Inside a robot's balancer, a rod draws this piston along a honed tube of 203.2 mm bore and squeezes two nested springs with up to 20 kN, every few seconds for years. The springs lie on the side of the rod's shoulder, but their ends stand past it toward the rod's end, the outer one's by 20 mm and the inner one's by 12; they measure 196 mm outside and 154 inside, and 146 outside and 114 inside. On the other side the rod goes on as a 24 mm stub, threaded to 72 mm, and with the springs at their longest a fixed face stands 50 mm from the shoulder, with a recess in its middle, 144 mm wide and 50 deep, for the rod's end. Air must pass freely from one side to the other, steel must not rub on the tube, and 200 are wanted a year.

Everything here is round about one axis, so I turn it from C45 bar. A nut on the stub pulls the piston against the springs through a 24.5 mm bore.

Two steps centre the springs: 150 mm inside the outer one and 110 mm inside the inner one, each 2 mm clear all round. The body is 45 mm thick in the middle, which leaves 5 mm to the fixed face. It is 202 mm across and runs on a PTFE strip in a groove 15 mm wide, so steel stays 0.6 mm off the tube.

Six 16 mm holes on a 76 mm circle let the air through. The bending is worst at the edge of the nut, 36 mm across: about 12 kN from the outer spring on 69.5 mm and 8 from the inner on 47 make 1,210 N m. The ring there, 113 mm round and 45 mm thick, sees about 32 MPa.

CAD program (FreeCAD, mm):

```python
"""Piston."""

import math
import FreeCAD as App
import Part
from FreeCAD import Vector


def polar(r, angle):
    return r * math.cos(math.radians(angle)), r * math.sin(math.radians(angle))


def circle_of(pcd, count, first=0.0):
    return [Vector(*polar(pcd / 2, first + 360 * k / count), 0) for k in range(count)]


def drilled(places, d, depth):
    return [Part.makeCylinder(d / 2, depth + 2, at + Vector(0, 0, -depth - 1)) for at in places]


def turned(profile):
    """A solid of revolution about z from (diameter, z) corners."""
    points = [Vector(d / 2, 0, z) for d, z in profile]
    face = Part.Face(Part.makePolygon(points + points[:1]))
    return face.revolve(Vector(0, 0, 0), Vector(0, 0, 1), 360)


def groove_profile(d, root, z0, z1):
    return [(d, z0), (root, z0), (root, z1), (d, z1)]


TUBE_D = 216
TUBE_WALL = 6.4
TUBE_BORE = TUBE_D - 2 * TUBE_WALL  # honed
SPRING_PILOT, SPRING_STEP_D, SPRING_STEP = 110, 150, 8  # the inner spring stands on the steps that centre the outer
PISTON_T = 25
PISTON_D, BAND_GROOVE = TUBE_BORE - 1.2, (TUBE_BORE - 3, -40, -25)
PISTON = [(24.5, -20 - PISTON_T), (PISTON_D - 2, -20 - PISTON_T), (PISTON_D, -19 - PISTON_T), *groove_profile(PISTON_D, *BAND_GROOVE), (PISTON_D, -21), (PISTON_D - 2, -20), (SPRING_STEP_D, -20),
          (SPRING_STEP_D, SPRING_STEP - 20), (SPRING_PILOT, SPRING_STEP - 20), (SPRING_PILOT, -2), (SPRING_PILOT - 2, 0), (24.5, 0)]
PISTON_HOLES = drilled(circle_of(76, 6), 16, 20 + PISTON_T)

result = turned(PISTON).cut(PISTON_HOLES)
Part.show(result)
```
